We need the lower plate of a small quadcopter frame, 1,000 a year. Four arms lie on its upper face.

Datum: frame centre, x to the right, nose towards −y.

- Arm screws, M3 from below: (±21, ±30) and (±11.3, ±22.9).
- Camera side frames, on the upper face: M3 from below at (±13.1, −48) and (±13.1, −41.5). Each has a toe that hangs in front of the plate, its rear face at y = −56.5 and x from 10.2 to 16.
- Board screws end above this plate, on 30.5 and 20 mm squares about the centre. Their 5.7 mm heads must pass through it, so that they can be changed with the plate in place.

At full thrust each inner arm screw pulls 103 N on its head, which is 5.7 mm across. The camera lead needs tying down near the nose. The frame lands in wet grass and grit.

A flat piece that carries screw heads and must be light suits carbon/epoxy sheet, 2.5 mm thick and routed. Under an inner arm screw the head bears on about 14 mm², so 103 N gives 7 MPa.

One diagonal slot per corner, 6.2 mm wide, passes the 5.7 mm heads of both board patterns. It leaves 1.7 mm to the plate's hollow side, which is the thinnest place.

The screw holes are 3.2 mm, with a 0.3 mm lead-in on the lower face, where the screws enter. Behind each toe the edge stops 0.25 mm short, so the toe shields it without holding the plate off its screws. Between the toes a small beak of the plate stands bare.

A 10 mm hole in the middle drains water. A 12.5 × 3 mm slot and a 3 mm hole near the nose take cable ties. The outline is chamfered 0.5 mm on both faces, because routed carbon edges are sharp.

CAD program (build123d, mm):

```python
"""Bottom plate."""

from math import asin, atan2, cos, dist, radians, sin, sqrt
from build123d import *

CLEAR_D, LEAD_IN = 3.2, 0.3  # the lead-in lies on the side from which the screw comes
BUTTON_D = 5.7
PLATE_T = 2.5
EDGE = 0.5  # chamfer of the outline, on both faces
SEAT_GAP = 0.25  # between the plate's edge and the side frames' toes
POST_X = 21
POST_Y = 30
CORNERS = {"front left": (-1, -1), "front right": (1, -1), "rear left": (-1, 1), "rear right": (1, 1)}
ROOT_ANGLE = 36  # the line through an arm's two screws
ROOT_PITCH = 12
STACK_PATTERNS = (30.5, 20)  # flight stack, M3 on 30.5 x 30.5 and 20 x 20
POSTS = [(sx * POST_X, sy * POST_Y) for sx, sy in CORNERS.values()]
ROOT_NUTS = [(sx * (POST_X - ROOT_PITCH * cos(radians(ROOT_ANGLE))), sy * (POST_Y - ROOT_PITCH * sin(radians(ROOT_ANGLE)))) for sx, sy in CORNERS.values()]
LOBE_R = 7.5
CHEEK_X, CHEEK_T = 10.2, 5.8  # the cheeks are the camera side frames: inner face from the centre line, and thickness
TOE_Y = -56.5
NOSE_Y = -59
BAY_CURVE = (0, 36.5, -12)
WAIST = [(POST_X, -POST_Y, LOBE_R), (30, -14, -10), (30, 14, -10), (POST_X, POST_Y, LOBE_R)]
TOE_NOTCH = [(CHEEK_X - SEAT_GAP - 1, NOSE_Y + 1, 1), (CHEEK_X - SEAT_GAP + 1.3, TOE_Y + 0.8, -1.3), (CHEEK_X + 3.3, TOE_Y + SEAT_GAP + 0.8, 0.8)]  # relieved under the cheek
BOTTOM_SIDE = [(0, -60.4, 2), (5.6, NOSE_Y - 3, -3), *TOE_NOTCH, (15.3, TOE_Y + SEAT_GAP + 2, 2), (22.3, -43.5, -5), *WAIST, BAY_CURVE]
TIE_SLOT_Y, TIE_SLOT_L, TIE_W, TIE_HOLE_Y = -45.4, 12.5, 3, -28.5
DRAIN_D = 10
HEAD_SLOT_W = BUTTON_D + 0.5  # a stack screw of either pattern goes in and out through the bottom plate, head and all
CAGE_X, CAGE_Y = CHEEK_X + CHEEK_T / 2, -48
HEEL_SCREW_Y = -41.5
CAGE_SCREWS = [(sx * CAGE_X, CAGE_Y) for sx in (-1, 1)]
HEEL_SCREWS = [(sx * CAGE_X, HEEL_SCREW_Y) for sx in (-1, 1)]


def both_sides(side):
    """A whole outline from its +x half; points on the centre line stand once."""
    return [*side, *((-x, y, r) for x, y, r in reversed(side) if x)]


def belt(circles):
    """The sketch whose edge runs anticlockwise round circles (x, y, radius) and along their common tangents."""
    runs = []
    for (x0, y0, r0), (x1, y1, r1) in zip(circles, circles[1:] + circles[:1]):
        way = atan2(y1 - y0, x1 - x0) - asin((r1 - r0) / dist((x0, y0), (x1, y1)))
        runs.append(((x0 + r0 * sin(way), y0 - r0 * cos(way)), (x1 + r1 * sin(way), y1 - r1 * cos(way))))
    with BuildSketch() as sketch:
        with BuildLine():
            for run, following in zip(runs, runs[1:] + runs[:1]):
                straight = Line(*run)
                TangentArc(run[1], following[0], tangent=straight % 1)
        make_face()
    return sketch.sketch


def mouths(part, d, *heights):
    """The rims of the holes of diameter d in the faces at these heights."""
    rims = part.edges().filter_by(GeomType.CIRCLE).filter_by(lambda e: e.is_closed and abs(2 * e.radius - d) < 0.01)
    return rims.filter_by(lambda e: any(abs(e.arc_center.Z - z) < 0.01 for z in heights))


outer, inner = (side / sqrt(2) for side in STACK_PATTERNS)
with BuildPart() as plate:
    extrude(belt(both_sides(BOTTOM_SIDE)), PLATE_T, dir=(0, 0, 1))
    chamfer(plate.edges().filter_by(Plane.XY), EDGE)
    with BuildSketch():
        with Locations(*POSTS, *ROOT_NUTS, *CAGE_SCREWS, *HEEL_SCREWS):
            Circle(CLEAR_D / 2)
        with PolarLocations((outer + inner) / 2, 4, start_angle=45):
            SlotCenterToCenter(outer - inner, HEAD_SLOT_W)
        Circle(DRAIN_D / 2)
        with Locations((0, TIE_HOLE_Y)):
            Circle(TIE_W / 2)
        with Locations((0, TIE_SLOT_Y)):
            SlotOverall(TIE_SLOT_L, TIE_W, rotation=90)
    extrude(amount=PLATE_T, mode=Mode.SUBTRACT)
    chamfer(mouths(plate, CLEAR_D, 0), LEAD_IN)

result = plate.part
```
